This plate carries twelve magnets of a linear motor's track and closes their magnetic circuit underneath. Datum: middle of its underside, x along the track.

On top, magnets of 9.5 x 30 x 4 are bonded at 12 mm pitch with alternating poles, skewed 4°; the field over them is about 0.85 T. The base below has M4 threads at x -48, 0 and 48, y ±20, and two 4 mm dowels standing out 4 mm at x ±60, y -20. Its trough is 59 mm wide. The next plates follow at 144 mm pitch, and the pole pitch must run on across the joints. A coil passes 10 mm above the datum, pulls up with 500 N and pushes along x with up to 245 N.

Plates must not go on the wrong way round, which would swap the poles. Indoors, 3,000 a year.

Half of each magnet's flux turns sideways through this plate to its neighbour. At 0.85 T, 4.75 mm of magnet feeds 5 mm of steel, which then works at about 0.8 T, far from saturation. So plain S235 will do, 5 mm thick. I saw it from bright flat bar, drill it, and grind both faces, because its thickness goes straight into the air gap. Nickel keeps rust off.

The width is 50 mm: 30 for the magnets, with a row of screws along each edge. The length is 143.6, so neighbours never touch and the dowels alone set the pitch.

The dowel holes are reamed to 4.1, and the screw holes are 4.5, so the screws only clamp. Both dowels sit in one row. Turned round, the plate meets them with solid steel and cannot go on.

The part in CadQuery (millimetres):

```python
"""Long back iron."""

import cadquery as cq

CLEAR = {3: 3.4, 4: 4.5, 5: 5.5}  # ISO 273 medium
LEAD_IN = 0.3  # chamfer at the mouth of tapped and reamed holes
POLE, TRACK_PITCH, TRACK_ROW_Y = 12, 48, 20
LONG_TRACK = 144
TRACK_PLAY = 0.4
IRON_W, IRON_T = 50, 5
TRACK_DOWEL_HOLE_D = 4.1


def track_holes(length):
    return [(TRACK_PITCH * (i + 0.5) - length / 2, y) for y in (-TRACK_ROW_Y, TRACK_ROW_Y) for i in range(length // TRACK_PITCH)]


def track_dowel_holes(length):
    return [(side * (length / 2 - POLE), -TRACK_ROW_Y) for side in (-1, 1)]


length = LONG_TRACK

result = (
    cq.Workplane("XY")
    .box(length - TRACK_PLAY, IRON_W, IRON_T, centered=(True, True, False))
    .faces(">Z")
    .workplane(origin=(0, 0, 0))
    .pushPoints(track_holes(length))
    .hole(CLEAR[4])
    # H7 dowel holes, reamed from the underside; YX faces down, so points are (y, x)
    .copyWorkplane(cq.Workplane("YX"))
    .pushPoints([(y, x) for x, y in track_dowel_holes(length)])
    .cskHole(TRACK_DOWEL_HOLE_D, TRACK_DOWEL_HOLE_D + 2 * LEAD_IN, 90)
)
```
